- Joins the stator's plug to an outboard regulator and closes one end of its metal tray.
- Datum: x outward from the tray's end face, y from the slot's middle, z from the blades' plane toward the engine.
- Tray slot: 31.5 mm wide at the open edge, 30.8 mm at the floor; open at z = -10.5, floor at z = 6; wall 1.6 mm thick at the open edge, 2.6 mm at the floor. Entry is along z only.
- Three copper blades at y = -11, 0, 11: 0.8 mm thick, up to 8.5 mm wide, tips at x = 13.5, tails turning toward -z at x = -8.
- Plug: its seal needs a smooth bore of 33.2 x 12.2 mm. Guide slots at y = ±5.5 take posts of 3.5 x 7.5 mm, up to x = 19.5. Its latch drops behind x = 17.5 on the +z side; its keyway is at y = 8.
- Plug push 75 N; pull on a blade 30 N.
- Salt spray; resin is poured behind the socket.
- 20,000 a year.

Flame-retardant glass-filled PBT is moulded round the three blades, and a slide forms the shroud. The blades then need no seals or clips of their own.

The shroud is 36 x 15 mm outside with 1.4 mm walls. Its mouth is bevelled by 0.5 mm at 20° so that the plug's seal enters without being cut. Two I-section posts reach 6 mm past the blade tips and line the plug up first. Outside, two guards 3.2 mm high shield the 1.5 mm latch ramp, and a third rib is the key.

Since the socket can only enter along z, a channel on each side embraces the tray's wall. The channels leave 0.2 mm for sealant, and crush ribs 0.6 mm wide take up that play. The two outer ones carry the push at 75/(2 × 0.6 × 15) = 4 MPa on average.

Between the channels a 3 mm shelf grips the blades, with at least 1.1 mm of plastic above and below each.

CAD program (CadQuery, mm):

```python
"""Stator socket."""

import cadquery as cq
from math import radians, tan

LENGTH, WIDTH, HEIGHT = 109, 44.5, 22
PARTING_Z, DRAFT, CORE_DRAFT = 20, 1.2, 2.3
POCKET_L = 105
SLOT_W, SLOT_DEPTH = 31.5, 16.5  # the slots' floors lie behind the sockets' collars
SOCKET_Z, SOCKET_DRAFT, PITCH = 10.5, 0.7, 11
PLAY = 0.2  # room for sealant in the channels; the neck stands on the slot's floor
CRUSH_Y, CRUSH_W, CRUSH_SHORT = 16.8, 0.6, 1.5  # crush ribs take up that play and hold the socket square
MOUTH_X, SHROUD_W, SHROUD_H, SHROUD_R, SHROUD_WALL = 22, 36, 15, 4, 1.4
LEAD_IN, LEAD_IN_ANGLE, LEAD_IN_X = 0.5, 20, 20  # the mouth is bevelled for the plug's seal
SHROUD_FLOOR_X = 3
EDGE_R, CORNER_BREAK = 0.4, 0.8
COLLAR_X, COLLAR_W, COLLAR_TOP, COLLAR_R = 2.2, 36.8, 7.8, 4.5
HOOK_X, HOOK_GAP, BACK_X = -4.3, 25, -0.3
SHELF_T = 3  # carries the blades between the hooks
GUARD_Y, GUARD_X, GUARD_T, GUARD_H, GUARD_RAMP = 4.5, 9, 1.3, 3.2, 4
KEY_Y, KEY_H = 8, 2.3
LATCH_X, LATCH_L, LATCH_W, LATCH_H = 17.5, 3.5, 2.5, 1.5
PANEL_W, PANEL_DEPTH = 27, 0.1
POST_END_X, POST_H, POST_W, POST_T = 19.5, 7.5, 3.5, 1.4
STATOR_WAYS = (-PITCH, 0, PITCH)
TAB_W, TAB_T, TAB_TIP_X, TAB_LEAD = 6.3, 0.8, 13.5, 1
TIP_T, BEVEL_ANGLE, BLADE_R = 0.4, 10, 0.4
TAIL_W, WING_X, WAIST_X, TAIL_X, RISER_X = 8.5, 2.3, 0.7, -3.4, -8
TIPS_Z = 3
TAIL_Z = TIPS_Z - SOCKET_Z


def slope(angle):
    return tan(radians(angle))


def drafted(face, start, end, angle):
    """The face at height start, extruded to height end and narrowing by the angle."""
    solid = cq.Workplane("XY").placeSketch(face).extrude(abs(end - start), taper=angle)
    return (solid if end > start else solid.mirror("XY")).translate((0, 0, start))


def oblong(x0, x1, width, radius=0):
    """A face from x0 to x1, centred on the x axis."""
    sketch = cq.Sketch().push([((x0 + x1) / 2, 0)]).rect(x1 - x0, width).reset()
    if radius:
        sketch = sketch.vertices().fillet(radius).reset()
    return sketch


def crank(tip_x, riser_x, end_z, thickness, width):
    """A strip bent down from the x axis at riser_x, with an inner radius of one thickness."""
    half, bend = thickness / 2, 1.5 * thickness
    return (
        cq.Workplane("XZ", origin=(0, width / 2, 0))
        .moveTo(tip_x, half)
        .lineTo(riser_x + bend, half)
        .tangentArcPoint((riser_x - half, -bend), relative=False)
        .lineTo(riser_x - half, end_z)
        .lineTo(riser_x + half, end_z)
        .lineTo(riser_x + half, -bend)
        .tangentArcPoint((riser_x + bend, -half), relative=False)
        .lineTo(tip_x, -half)
        .close()
        .extrude(width)
    )


def blade_edge():
    """One side of the blade from its tip inward: wings and a waist lock it in the plastic."""
    tab, tail = TAB_W / 2, TAIL_W / 2
    return [(TAB_TIP_X, tab - TAB_LEAD), (TAB_TIP_X - TAB_LEAD, tab), (WING_X, tab), (WING_X, tail), (WAIST_X, tail),
            (WAIST_X, tab), (TAIL_X, tab), (TAIL_X, tail)]


def make_blade():
    """Its tail turns toward the tray's open side, to be soldered inside the tray."""
    edge = blade_edge() + [(RISER_X - TAB_T, TAIL_W / 2)]
    plan = (
        cq.Sketch()
        .polygon([*edge, *[(x, -y) for x, y in reversed(edge)], edge[0]])
        .vertices(cq.selectors.BoxSelector((TAIL_X - 0.1, -TAIL_W, -1), (WING_X + 0.1, TAIL_W, 1)))
        .fillet(BLADE_R)
        .reset()
    )
    outline = cq.Workplane("XY", origin=(0, 0, -SOCKET_Z)).placeSketch(plan).extrude(2 * SOCKET_Z)
    bevel = (
        cq.Workplane("XZ", origin=(0, TAB_W, 0))
        .polyline([(TAB_TIP_X, TIP_T / 2), (TAB_TIP_X, TAB_T),
                   (TAB_TIP_X - (TAB_T - TIP_T / 2) / slope(BEVEL_ANGLE), TAB_T)])
        .close()
        .extrude(2 * TAB_W)
    )
    blade = crank(TAB_TIP_X, RISER_X, TAIL_Z, TAB_T, TAIL_W).intersect(outline)
    return blade.cut(bevel).cut(bevel.mirror("XY"))


def end_wall(play):
    """The case's end wall and all above the slot's floor, with play on its faces."""
    low, high, floor = -SOCKET_Z, HEIGHT - SOCKET_Z, SLOT_DEPTH - SOCKET_Z
    outer = lambda z: play - (PARTING_Z - SOCKET_Z - z) * slope(DRAFT)
    inner = lambda z: (POCKET_L - LENGTH) / 2 - play - (z - low) * slope(CORE_DRAFT)
    return (
        cq.Workplane("XZ", origin=(0, WIDTH / 2, 0))
        .polyline([(inner(low), low), (outer(low), low), (outer(high), high), (2 * HOOK_X, high), (2 * HOOK_X, floor),
                   (inner(floor), floor)])
        .close()
        .extrude(WIDTH)
    )


def wall_room():
    """What the end wall of the case takes of a socket: a channel each side, with a crush rib on both its faces."""
    ribs = (
        cq.Workplane("XY", origin=(0, 0, -SOCKET_Z))
        .pushPoints([(0, side * CRUSH_Y) for side in (-1, 1)])
        .box(20, CRUSH_W, SLOT_DEPTH - CRUSH_SHORT, centered=(True, True, False))
    )
    foot = SLOT_W / 2 - PLAY
    head = foot - SLOT_DEPTH * slope(DRAFT)
    neck = (
        cq.Workplane("YZ", origin=(-10, 0, -SOCKET_Z))
        .polyline([(-foot, 0), (foot, 0), (head, SLOT_DEPTH), (-head, SLOT_DEPTH)])
        .close()
        .extrude(20)
    )
    return end_wall(PLAY).cut(ribs).union(end_wall(0)).cut(neck)


def shroud_room():
    """The inside of the shroud; two posts of I section stand in it and guide the plug past the blades."""
    room = cq.Workplane("XY")
    for wall, end, angle in ((SHROUD_WALL, SHROUD_FLOOR_X, SOCKET_DRAFT), (SHROUD_WALL - LEAD_IN, LEAD_IN_X, LEAD_IN_ANGLE)):
        mouth = oblong(wall - SHROUD_W / 2, SHROUD_W / 2 - wall, SHROUD_H - 2 * wall, SHROUD_R - wall)
        room = room.union(drafted(mouth, MOUTH_X, end, angle).val().moved(cq.Plane.named("YZ").location))
    floor = (SHROUD_FLOOR_X, 0, 0)
    webs = (
        cq.Workplane("YZ", origin=floor)
        .pushPoints([(-PITCH / 2, 0), (PITCH / 2, 0)])
        .rect(POST_T, POST_H - POST_T)
        .extrude(POST_END_X - SHROUD_FLOOR_X, taper=0.5)
    )
    flanges = (
        cq.Workplane("YZ", origin=floor)
        .rarray(PITCH, POST_H - POST_T, 2, 2)
        .rect(POST_W, POST_T)
        .extrude(POST_END_X - SHROUD_FLOOR_X, taper=0.5)
    )
    return room.cut(webs.union(flanges)).faces("<X").edges().fillet(EDGE_R)


def fin(x0, x1, thickness, height, rear_ramp, front_ramp, nose_r):
    """A drafted rib on the shroud, with a ramp at either end and a rounded nose."""
    foot = oblong(x0, x1, thickness)
    crest = oblong(x0 + rear_ramp, x1 - front_ramp, thickness - 2 * height * slope(1.5))
    return (
        cq.Workplane("XY")
        .placeSketch(foot, crest.moved(cq.Location(cq.Vector(0, 0, height))))
        .loft()
        .faces(">Z")
        .edges(">X")
        .fillet(nose_r)
    )


def socket_body(key_side):
    """A socket without the room of its blades; key_side is the side of the third rib."""
    top, side, lean = SHROUD_H / 2, SHROUD_W / 2, SHROUD_H / 2 * slope(SOCKET_DRAFT)

    # Collar and hooks, which embrace the end wall of the case
    plan = oblong(HOOK_X, COLLAR_X, COLLAR_W, CORNER_BREAK)
    rounded = (
        cq.Workplane("XY")
        .box(2 * MOUTH_X, COLLAR_W, 2 * HEIGHT)
        .edges("|X")
        .fillet(COLLAR_R)
        .translate((0, 0, COLLAR_TOP - HEIGHT))
    )
    socket = (
        drafted(plan, 0, COLLAR_TOP, SOCKET_DRAFT)
        .union(drafted(plan, 0, -SOCKET_Z, SOCKET_DRAFT))
        .intersect(rounded)
        .cut(wall_room())
    )
    for way in (1, -1):
        gap = oblong(2 * HOOK_X, BACK_X, HOOK_GAP, CORNER_BREAK)
        socket = socket.cut(drafted(gap, way * SOCKET_Z, way * SHELF_T / 2, SOCKET_DRAFT))

    # Shroud
    section = (
        cq.Sketch()
        .polygon([(side, 0), (side - lean, top), (lean - side, top), (-side, 0), (lean - side, -top), (side - lean, -top),
                  (side, 0)])
        .vertices(">Y or <Y")
        .fillet(SHROUD_R)
        .reset()
    )
    shroud = cq.Workplane("YZ", origin=(COLLAR_X / 2, 0, 0)).placeSketch(section).extrude(MOUTH_X - COLLAR_X / 2)
    socket = socket.union(shroud).faces(">X").edges().fillet(EDGE_R).cut(shroud_room())
    deck, front = top - PANEL_DEPTH, MOUTH_X - 0.5
    socket = socket.cut(drafted(oblong(SHROUD_FLOOR_X, front - 0.1, PANEL_W), top, deck, SOCKET_DRAFT))

    # Two guards beside the latch, and the key
    for y, height in ((-GUARD_Y, GUARD_H), (GUARD_Y, GUARD_H), (key_side * KEY_Y, KEY_H)):
        rib = fin(GUARD_X, front, GUARD_T, height, GUARD_RAMP, 0.1, CORNER_BREAK)
        socket = socket.union(rib.translate((0, y, deck)))
    latch = fin(LATCH_X, LATCH_X + LATCH_L, LATCH_W, LATCH_H, 0, LATCH_L - 0.8, EDGE_R)
    return socket.union(latch.translate((0, 0, deck)))


def moulded_round_blades(key_side, ways):
    housing = socket_body(key_side)
    blade = make_blade()
    for y in ways:
        housing = housing.cut(blade.translate((0, y, 0)))
    return housing


def make_stator_socket():
    return moulded_round_blades(1, STATOR_WAYS)


result = make_stator_socket()
```
